A pool cleaner's pump motor stands in a dry box, with its shaft passing up into the water. This part seals that passage and carries off the motor's 21 W of heat.

Datum: the motor's face, on the shaft's axis, z up. The motor has a pilot 22 mm across and 3 mm high, and a hard 8 mm shaft at 2,800 rpm. Four screws clamp it up against the box's cover; their bosses end at z = 0 and leave a 60 mm circle free. The cover has a 54 mm bore from z = 4 to 13.5, with a shoulder facing down at z = 4. The impeller begins at z = 28, and water flows past from the sides.

Use two 8 x 19 x 7 lip seals and a 50 x 2.5 O-ring. Outside there is chlorinated water at up to 34 kPa. 20,000 a year.

Heat and concentricity decide this part: plastic would insulate the motor, and the seals must run true to the shaft. It is turned from 6061-T6 and hard anodised against chlorinated water.

A flange, 59 mm across and 4.2 mm thick, is clamped between motor and cover, so the head needs no screws of its own. A flange of 4 mm would only just fill the 4 mm from the cover's shoulder to the bosses' ends: bosses moulded 0.1 mm too long would leave it loose, and 0.1 mm of air on the motor's face would cost about 20 K. The added 0.2 mm is on the motor's side. It holds the motor, and the impeller with it, 0.2 mm lower and clear of the bosses, so that the screws always clamp the flange; with bosses 0.1 mm too long, 0.1 mm is still left. The motor's pilot centres it. Pilot seat and seal bore are cut from the same side, so they share one axis. The 19 mm bore takes both seals in a row, with grease between them, under a lip with a 9 mm hole.

The O-ring's groove is 50.1 mm across in a 54 mm bore: 1.95 mm for a 2.5 mm cord, a squeeze of about a fifth.

Above the cover the head slopes from 53.6 to 25 mm across and ends 20.2 mm above the motor's face, 7.8 mm below the impeller. This turns the flow upward and wets about 25 cm², or 0.8 W/cm². The metal path itself costs only about 1 K.

CAD program (build123d, mm):

```python
"""Pump head. Clamped on the pump motor's face, it stands through the cover into the flow and gives it the motor's 21 W: the can stays near 60 C.
One bore takes the motor's pilot and two seals with grease between them. The bosses' ends lie at z = 146 here, and the motor's face 0.2 lower."""

from build123d import *

SEAL_D = 19
SEAL_W = 7
PUMP_FACE = 145.8  # 0.2 clear of the bosses' ends, so that the screws always clamp the flange
PUMP_PILOT = 22
HEAD_D = 53.6
HEAD_FLANGE_D = 59
HEAD_FLANGE_Z = 150
HEAD_EDGE_Z = 161
HEAD_TOP = 166
HEAD_TOP_D = 25
HEAD_LIP_D = 9
HEAD_RING_Z = 155
HEAD_GROOVE_D = 50.1
HEAD_GROOVE_W = 3.15
PILOT_DEEP = 3.6
PUMP_SEAL_Z = PUMP_FACE + PILOT_DEEP


def turned(points, about="y", at=(0, 0, 0)):
    """A body of revolution from its half section, given as (radius, length along the axis)."""
    with BuildPart() as p:
        with BuildSketch(Plane.XY if about == "y" else Plane.XZ):
            Polygon(*points, align=None)
        revolve(axis=Axis.Y if about == "y" else Axis.Z)
    return Pos(at) * p.solid()


r, seals, low, high = HEAD_D / 2, PUMP_SEAL_Z + 2 * SEAL_W, HEAD_RING_Z - HEAD_GROOVE_W / 2, HEAD_RING_Z + HEAD_GROOVE_W / 2
pilot = PUMP_PILOT / 2 + 0.02
with BuildPart() as p:
    add(turned([(pilot + 0.4, PUMP_FACE), (HEAD_FLANGE_D / 2, PUMP_FACE), (HEAD_FLANGE_D / 2, HEAD_FLANGE_Z), (r, HEAD_FLANGE_Z), (r, low),
        (HEAD_GROOVE_D / 2, low), (HEAD_GROOVE_D / 2, high), (r, high), (r, HEAD_EDGE_Z), (HEAD_TOP_D / 2, HEAD_TOP), (HEAD_LIP_D / 2, HEAD_TOP),
        (HEAD_LIP_D / 2, seals), (SEAL_D / 2, seals), (SEAL_D / 2, PUMP_SEAL_Z + 1), (SEAL_D / 2 + 0.4, PUMP_SEAL_Z), (pilot, PUMP_SEAL_Z),
        (pilot, PUMP_FACE + 0.4)], "z"))

result = p.part
```
